A restaurant robot carries food well ahead of its wheels, and we need ballast at the back: at least 2.3 kg, centred 211 mm behind the axle, under the round base plate. The same piece has to carry the rear anti-tip glide.

Measure from the plate's underside. The plate is 6 mm thick and has two M6 threads, 50 mm to each side of the centreline, on that 211 mm line. The glide screws on from below with an M8 x 12 stud, on the centreline, and its seat must lie 60 mm below the plate. Its sole is another 6 mm down, and the floor 4 mm below that.

The room is 160 mm across, 44 mm front to back and 60 mm high. If the robot rocks back, all of its 52 kg can land on the glide. Mop water gets there. 120 a year.

The room holds 422 cm³, and 2.3 kg of aluminium would need about 850, so I take steel. A length of 60 x 40 flat bar, sawn to 140 mm, gives 2.6 kg after drilling. Stood on edge, the bar's 60 mm is the height that the glide needs, so no face has to be milled to size.

Two 6.6 mm holes take M6 screws from below. They are counterbored 11 mm wide and 35 mm deep, which leaves 25 mm under the heads. An M6 x 30 screw then reaches 5 mm into the 6 mm plate. Without the counterbore the heads would hang level with the glide's sole and could strike the floor first.

The glide's M8 thread is 16 mm deep in the middle of the underside, for a 12 mm stud. The robot's weight goes straight up through solid steel into the plate. Paint keeps the mop water off.

The part in build123d (millimetres):

```python
"""Counterweight. z = 0 is its underside, where the glide seats; the plate's underside lies at z = 60. PLATE_Z alone counts from the floor."""

import math
from functools import cache
from build123d import *

SIDES = (1, -1)  # left, right
CLEAR = {2.2: 2.4, 2.9: 3.4, 3: 3.4, 4: 4.5, 5: 5.5, 6: 6.6, 8: 9}  # ISO 273 clearance holes
LEAD = 0.5  # lead-in chamfer
PLATE_Z = 70
PILLAR_THREAD = 16
SKID_GAP = 4
GLIDE_T = 6
WEIGHT_L = 140
WEIGHT_W = 40
WEIGHT_SCREW = 50
WEIGHT_GRIP = 25
WEIGHT_SINK = 11
SKID_L = PLATE_Z - SKID_GAP - GLIDE_T
STANDING = (Align.CENTER, Align.CENTER, Align.MIN)
CUT = Mode.SUBTRACT


def tan(degrees):
    return math.tan(math.radians(degrees))


def rod(d, z0, z1, at=((0, 0),), mode=Mode.ADD):
    with Locations(*[(x, y, z0) for x, y in at]):
        Cylinder(d / 2, z1 - z0, align=STANDING, mode=mode)


def block(w, l, z0, z1, at=((0, 0),), r=0, mode=Mode.ADD):
    with BuildSketch(Plane.XY.offset(z0)) as plan:
        with Locations(*at):
            RectangleRounded(w, l, r) if r else Rectangle(w, l)
    extrude(plan.sketch, z1 - z0, mode=mode)


def outline(points, plane=Plane.XY, r=0):
    with BuildSketch(plane) as shape:
        Polygon(*points, align=None)
        if r:
            fillet(shape.vertices(), r)
    return shape.sketch


def tapped(place, d, deep):
    """A blind thread under its place: countersink, thread and drilled end."""
    core, end = (d - PITCH[d]) / 2, deep + RUN_OUT * PITCH[d]
    with BuildPart() as tool:
        revolve(outline([(0, 0), (d / 2 + LEAD, 0), (d / 2, -LEAD), (d / 2, -deep), (core, -deep), (core, -end), (0, -end - core / tan(59))], Plane.XZ), Axis.Z)
    add(place * tool.part, mode=CUT)


PITCH, RUN_OUT = {3: 0.5, 4: 0.7, 5: 0.8, 6: 1, 8: 1.25}, 3
WEIGHT_HOLES = [(s * WEIGHT_SCREW, 0) for s in SIDES]


@cache
def make_counterweight():
    with BuildPart() as weight:
        block(WEIGHT_L, WEIGHT_W, 0, SKID_L)
        rod(CLEAR[6], 0, SKID_L, WEIGHT_HOLES, CUT)
        rod(WEIGHT_SINK, 0, SKID_L - WEIGHT_GRIP, WEIGHT_HOLES, CUT)
        tapped(Rot(180, 0, 0), 8, PILLAR_THREAD)
    return weight.part


result = make_counterweight()
```
